A rover's wrist pitches between two cheeks. The actuator drives one; the other needs a plain pivot, and that is this part.

Measure from the outer face of the idle cheek, inward. The cheek is 6 mm thick with a 12 mm reamed bore. Then comes 1 mm of air, and then a ball bearing, 12 x 21 x 5, set flush in the wrist housing, from 7 to 12 mm. Round the bore the cheek has three M3 threads on a 20.5 mm circle.

The pivot must draw out from outside, so the wrist can be opened without taking off the actuator. In a bump with 5 kg in the gripper it may see 1 kN across the axis. It swings slowly through 160 degrees, in dust and sand. We make two a year.

To come out from outside, the pivot is a pin with a flange, held by three M3 screws. It is turned in one piece from 303 stainless, which stays clean in its bore without plating.

The pin is 11.98 mm in diameter, a close sliding fit in both the cheek and the bearing. It reaches 12 mm in, level with the far side of the bearing, so it supports the inner ring over all but the last 0.5 mm. A chamfer helps it find the ring.

The load acts 3.5 mm beyond the cheek. At 1 kN that bends the pin with 3.5 N m, and with a modulus of 170 mm³ the stress is 21 MPa.

The flange is 28 mm across and 3 mm thick. That leaves 2 mm outside the 3.4 mm screw holes and covers the screw heads' full width.

The part in FreeCAD (millimetres):

```python
"""Stub axle. The idle cheek's outer face is z = 0 and z runs outward, so the brief's depths are negative here."""

import math
import FreeCAD as App
import Part
from FreeCAD import Vector

CLEAR = {3: 3.4, 4: 4.5, 5: 5.5, 6: 6.6}
LEAD_IN = 0.5
WRIST_HALF = 29
PITCH_BEARING = (12, 21, 5)
STUB_FLANGE, STUB_T, STUB_PCD = 28, 3, 20.5
YOKE_Y = 30
YOKE_T = 6


def reach(start, length, angle):
    return start[0] + length * math.cos(math.radians(angle)), start[1] + length * math.sin(math.radians(angle))


def bolt_circle(pcd, count, level=0, start=0):
    spots = [reach((0, 0), pcd / 2, start + 360 * k / count) for k in range(count)]
    return [Vector(a, b, level) for a, b in spots]


d, end = PITCH_BEARING[0] - 0.02, WRIST_HALF - PITCH_BEARING[2] - YOKE_Y - YOKE_T
axle = Part.makeCylinder(d / 2, -end, Vector(0, 0, end))
flange = Part.makeCylinder(STUB_FLANGE / 2, STUB_T)
stub = axle.fuse(flange).removeSplitter()

# Lead-ins on the axle's tip and the flange's outer rim
rims = [e for e in stub.Edges if any(abs(e.CenterOfMass.z - z) < 1e-4 for z in (end, STUB_T))]
stub = stub.makeChamfer(LEAD_IN, rims)

holes = [Part.makeCylinder(CLEAR[3] / 2, STUB_T, p) for p in bolt_circle(STUB_PCD, 3)]
stub = stub.cut(holes)

result = stub
Part.show(result)
```
